- Annual need: 2,000.
- Guides the lower end of a curved robot door that turns 115 degrees about an upright axis.
- Datum: the top of a flat 3 mm steel shelf, with the door's axis as centre. The shelf can be drilled to suit.
- Three rollers run on a 95 mm radius. Treads are 14 mm across, from 3 to 9 mm above the shelf. Flanges are 21 mm across, with undersides at 9 mm.
- The rollers' screw heads reach down to 2.6 mm.
- The door's steel ring passes at 11 mm.
- Feet of the bay liner stand inside, out to a radius of 83.1 mm at the shelf's level and a little above.
- Outside, the space is free to a radius of 124 mm.
- Radial play of the door: about 0.5 mm.
- Loads: the door's 22 N, and an 80 N push that may land on one roller.
- Crumbs and some damp; no grease.

The track has to stay round within a fraction of the 0.5 mm play, and it must not swell with damp. Glass-filled PBT does both and is stiff enough for thin walls; it is moulded as one ring.

The section is a shallow channel. A 2 mm floor passes 0.6 mm under the screw heads. The outer wall stands at 102.5 mm radius, 0.5 mm beyond the treads, and takes the push. It is 9 mm high, so the flanges run on its top. The inner wall stands 2 mm clear of the treads and is 1 mm lower, so the flanges touch only one wall.

With 80 N on one roller, spread over some 20 mm, the 2.6 mm outer wall bends to some 22 MPa if the load sits near its top.

Four bosses on a 109 mm radius take tapping screws from under the shelf. They are 8 mm high, well below the moving ring, and a short web ties each to the wall.

CAD program (OpenSCAD, mm):

```openscad
// Door track.

$fn = 96;

WALL = 3;
DRAFT = 1;
PILOT = 2.25;
RING_GAP = 11;
TRACK_PLAY = 0.5;
ROLLER_R = 95;
ROLLER_D = 14;
TRACK_SCREWS = around(109, [45, 135, 225, 315]);
LEAN = tan(DRAFT);

inner = ROLLER_R - ROLLER_D / 2 - 2;
outer = ROLLER_R + ROLLER_D / 2 + TRACK_PLAY;
rail = RING_GAP - 2;

// Spots round an upright axis; a bearing counts from the middle of the door opening toward +x.
function around(radius, bearings) = [for (b = bearings) [radius * sin(b), -radius * cos(b)]];

// Drafted upright rounds, d across at the height of the tip and wider toward the root.
module pegs(spots, d, tip, root, lean = LEAN) {
    length = tip - root;
    for (p = spots)
        translate([p[0], p[1], root])
            cylinder(h = length, r1 = d / 2 + length * lean, r2 = d / 2);
}

// A solid of revolution about z, from points [radius, height].
module turned(profile) {
    rotate_extrude($fn = 360)
        polygon(profile);
}

difference() {
    union() {
        // the rollers' flanges run on the outer wall alone
        turned([
            [inner - 2.4, 0], [outer + 2.7, 0], [outer + 2.5, rail], [outer + 0.5, rail],
            [outer + 0.1, rail - 0.6], [outer, 2], [inner, 2],
            [inner - 0.15, rail - 1], [inner - 2.2, rail - 1]
        ]);
        pegs(TRACK_SCREWS, 6, rail - 1, 0);
        for (p = TRACK_SCREWS)
            translate([p[0] * 0.97, p[1] * 0.97, WALL / 2])
                rotate([0, 0, atan2(p[1], p[0])])
                    cube([5, 4, WALL], center = true);
    }
    pegs(TRACK_SCREWS, PILOT, rail, -1, LEAN / 2);
}
```
